When a worn magnetic switch is replaced on a gripper, the new one should land in the old place without being set again. This part marks that place in the switch's groove.

- Groove: a round bore of 4.2 mm, open to the outside through a slot 3.4 mm wide. The bore's axis lies 1.6 mm below the housing's face.
- The groove is open at one end, and the part goes in there.
- It must lock at any point along the groove, with a small key from outside, and come loose again.
- Nothing may stand out of the housing's face.
- The groove is anodised aluminium and should not be scored along its lips.
- Load: a switch pushed against it by hand.
- Needed: 2,000 a year.

Besides its own screw, only a hand-pushed switch loads this part, so glass-filled polyamide is enough, and it is kind to the anodised lips. It is moulded with a cored hole that is then tapped M2.

The section follows the groove: a 4.1 round body with a 3.3 neck in the slot. The neck ends 1.5 from the body's axis, 0.1 below the housing's face while the stop lies centred in the bore. Jacked against the lips, the stop sits 0.09 further out. That leaves only 0.01, less than a moulding's tolerance, so some stops would stand out of the face. Before the mould is made, the neck must be shortened to end 1.4 from the axis, which leaves 0.11 when locked. The length is 5.

A short M2 set screw goes through the neck and body and bears on the groove's bottom. It jacks the stop outward against the lips, so it locks anywhere. There is no room for a metal insert, and the thread is cut in the plastic. The screw may therefore be tightened only lightly, to about 0.05 N m.

CAD program (FreeCAD, mm):

```python
"""Groove stop. The groove runs along Y; the set screw bears on its bottom and jacks the stop against its lips."""

import math

import FreeCAD as App
import Part
from FreeCAD import Vector

STOP_D = 4.1
STOP_NECK = 3.3
STOP_FACE = 1.5
STOP_LENGTH = 5
STOP_M = 2

hole_d = STOP_M

r = STOP_D / 2
x = STOP_NECK / 2
y = -STOP_LENGTH / 2
z = math.sqrt(r**2 - x**2)  # where the neck meets the round

arc = Part.Arc(Vector(x, y, z), Vector(0, y, -r), Vector(-x, y, z)).toShape()
neck = Part.makePolygon([
    Vector(-x, y, z),
    Vector(-x, y, STOP_FACE),
    Vector(x, y, STOP_FACE),
    Vector(x, y, z),
])
profile = Part.Face(Part.Wire([arc] + neck.Edges))
stop = profile.extrude(Vector(0, STOP_LENGTH, 0))

hole = Part.makeCylinder(hole_d / 2, STOP_D, Vector(0, 0, STOP_FACE), Vector(0, 0, -1))
stop = stop.cut(hole)

result = stop
Part.show(result)
```
